A wheeled gas-control cabinet carries up to 227 kg of instruments on its deck. Design the right-hand side of the frame's top ring, which also holds down a valve stand. One per cabinet, 60 cabinets a year.

- The ring measures 600 mm square outside and 540 mm inside. Its sides meet at 45° in the corners, over 30 mm square posts.
- Datum: the middle of the rail's top face. Five deck supports end on the inner face at 0, ±120 and ±240 mm, with their tops 3 mm below the datum.
- Two instrument feet of 560 N each, 300 mm apart, may stand anywhere along this side.
- The stand's foot lies on the top face. Two M6 screws enter from above on the centre line, 22 mm to the rear and 172 mm to the front. Together they pull up with about 530 N.
- Nobody can reach inside the rail once the ring is welded.
- Indoor laboratory use.

This rail is a beam between two posts that also has to offer two strong M6 threads. I use 30 x 30 x 1.5 mm S235 tube, which fills the width between the ring's outer and inner faces and welds readily to posts and deck supports.

The worst pair of feet gives 560 x 195 x 390 / 540 = 79 N·m. Even at a screw hole, where the section modulus is about 1,185 mm³, that is 67 MPa against a yield of 235.

The ends are sawn at 45°, so the corners close without open tube ends. A 1.5 mm wall would give an M6 thread only one and a half turns. The top wall therefore has two 9 mm holes for rivet nuts, which are set from outside. The holes go through that wall only and leave the lower one whole.

The rail is powder coated after the frame is welded, so the coating also covers the seams.

CAD program (OpenSCAD, mm):

```openscad
// Stand rail, built about the middle of the tube's axis, 15 mm below the datum.
// x points to the rear, and -y out of the ring.

$fn = 96;

SIDES = [-1, 1];
RIVET_NUT_HOLE = 9;  // M6
CABINET = 600;
TUBE = 30;
TUBE_R = 2.5;
TUBE_WALL = 1.5;
HALF = CABINET / 2;
RAIL = HALF - TUBE / 2;
STAND_Y = -75;
FOOT_SCREW_Y = 97;
eps = 0.01;

module rounded_square(size, r) {
    offset(r = r)
        square(size - 2 * r, center = true);
}

module holes(d, places, z0, z1) {
    for (p = places)
        translate([p[0], p[1], z0])
            cylinder(d = d, h = z1 - z0);
}

// Square tube along x, its ends mitred at 45 degrees.
module mitred_tube(length) {
    intersection() {
        rotate([90, 0, 90])
            linear_extrude(length + 2 * eps, center = true)
                difference() {
                    rounded_square(TUBE, TUBE_R);
                    rounded_square(TUBE - 2 * TUBE_WALL, TUBE_R - TUBE_WALL);
                }
        linear_extrude(2 * TUBE, center = true)
            polygon([
                [0, RAIL],
                [-CABINET, RAIL - CABINET],
                [CABINET, RAIL - CABINET]
            ]);
    }
}

places = [for (s = SIDES) [STAND_Y + s * FOOT_SCREW_Y, 0]];

difference() {
    mitred_tube(CABINET);
    holes(RIVET_NUT_HOLE, places, 0, TUBE);
}
```
